Each road wheel of our model tank hangs on a trailing arm. You are designing the pivot that joins the arm to its torsion spring. Distances run outward from the inner end of the pivot's bush (7 mm bore, 18 mm long).

Outside, the arm's inner face lies at 18.1 mm. It has a 6.12 mm hexagon socket 3 mm deep, a flat facing along the arm's width, and an M3 screw that reaches 6.6 mm past the socket's floor. Inside, a flat spring strip, 0.8 x 4.5 mm, ends at −2.2 mm. Its far end is held level.

The arm droops 20 degrees at rest and swings up 30. The strip must then already be twisted by 10 degrees, and the same part must do this on both sides of the tank. Torque reaches 0.5 Nm; a wheel load of 78 N acts at 43 mm. The hull's floor is 6 mm below the axis. We need 42,000 a year. Grit gets in.

At 42,000 a year a headed pin with a hexagon suits cold heading in C10C, from wire of about 6.9 mm. The M3 thread and the narrow slot are cut afterwards.

The key choice is the angle between slot and hexagon. I set it to 30 degrees: less the arm's 20 degrees of droop, that leaves the 10 degrees of twist. Since 30 degrees is half of the hexagon's 60 degree step, left and right come out alike.

The head is 11 mm across, which clears the floor by 0.5 mm, and it stops the pin from pulling out. Its slot is 0.9 mm wide and 4.4 mm deep, so the strip enters 4 mm and has room at the end.

The 6.95 mm shank runs in the bush. The hexagon ends on the socket's floor, where the screw clamps the arm, and the length leaves the head 0.2 mm off the bush. At the hexagon's root the wheel load bends it with 78 × 25 / 21 = 93 MPa.

CAD program (build123d, mm):

```python
"""Spindle. Its slot stands 30 degrees off the arm, which twists the strip by 10 degrees at rest (5 at the first wheel, whose arm droops 25).

z points outward; z = 0 is the head's face toward the bush, 0.2 mm inward of the bush's inner end.
arm_y and spindle_y count from the tank's middle.
"""

from build123d import *

DOWN = (0, 0, -1)
ON_BASE = (Align.CENTER, Align.CENTER, Align.MIN)
COARSE = {2: 0.4, 2.5: 0.45, 3: 0.5, 4: 0.7}
arm_y = 66.1
spindle_d, spindle_hex, spindle_y, spindle_head, socket_depth = 7, 6, 47.8, (11, 6), 3
spindle_r = spindle_d / 2 - 0.025
strip_t = 0.8
strip_grip = 4
slot_width, slot_depth = strip_t + 0.1, strip_grip + 0.4
slot_turn = 30  # half a flat of the hexagon, so that one spindle serves both sides alike


def outline(plane, points, rounds=()):
    """A polygon; rounds lists (corner, radius)."""
    with BuildSketch(plane) as sketch:
        Polygon(*points, align=None)
        for corner, radius in rounds:
            fillet(sketch.vertices().sort_by_distance((*corner, 0))[0], radius)
    return sketch.sketch


def section(points, rounds=()):
    """Half of a round piece's section, in (radius, z)."""
    return outline(Plane.XZ, points, rounds)


def hexagon(z, flats, turn=0):
    with BuildSketch(Plane.XY.offset(z)) as sketch:
        RegularPolygon(flats / 2, 6, major_radius=False, rotation=turn)
    return sketch.sketch


def hole(at, along, d, depth, **finish):
    return {"at": tuple(at), "along": tuple(along), "d": d, "depth": depth, **finish}


def tapped(at, along, size, depth):
    return hole(at, along, round(size - COARSE[size], 2), depth + 2 * COARSE[size], tap=size, tap_depth=depth)


def drilled(holes):
    """The room that the holes take."""
    rooms = []
    for h in holes:
        r, depth = h.get("ream", h["d"]) / 2, h["depth"]
        mouth = [(h["tap"] / 2, -0.5), (h["tap"] / 2, h["tap_depth"]), (r, h["tap_depth"])] if "tap" in h else [(r, -0.5)]
        if "countersink" in h:
            mouth = [(h["countersink"] / 2 + 0.5, -0.5), (r, h["countersink"] / 2 - r)]
        with BuildPart() as room:
            revolve(section([(0, -0.5), *mouth, (r, depth), (0, depth + 0.6 * r)]), Axis.Z)
        rooms.append(Plane(h["at"], z_dir=h["along"]) * room.part)
    return rooms


spindle_end = arm_y + socket_depth - spindle_y  # the root screw clamps the arm on this face
spindle_shoulder, spindle_tip = spindle_end - socket_depth - 0.2, spindle_hex / 2 - 0.1


def spindle_holes():
    return [tapped((0, 0, spindle_end), DOWN, 3, 7.4)]


r, (head_d, head) = spindle_r, spindle_head
with BuildPart() as spindle:
    revolve(section([(0, -head), (head_d / 2 - 0.5, -head), (head_d / 2, 0.5 - head), (head_d / 2, 0), (r, 0), (r, spindle_shoulder), (0, spindle_shoulder)]), Axis.Z)
    extrude(hexagon(spindle_shoulder, spindle_hex, slot_turn), spindle_end - spindle_shoulder)
    revolve(section([(spindle_tip, spindle_end), (spindle_tip + 1, spindle_end - 1), (spindle_tip + 1, spindle_end)]), Axis.Z, mode=Mode.SUBTRACT)
    with Locations((0, 0, -head)):
        Box(head_d, slot_width, slot_depth, align=ON_BASE, mode=Mode.SUBTRACT)
    add(drilled(spindle_holes()), mode=Mode.SUBTRACT)

result = spindle.part
```
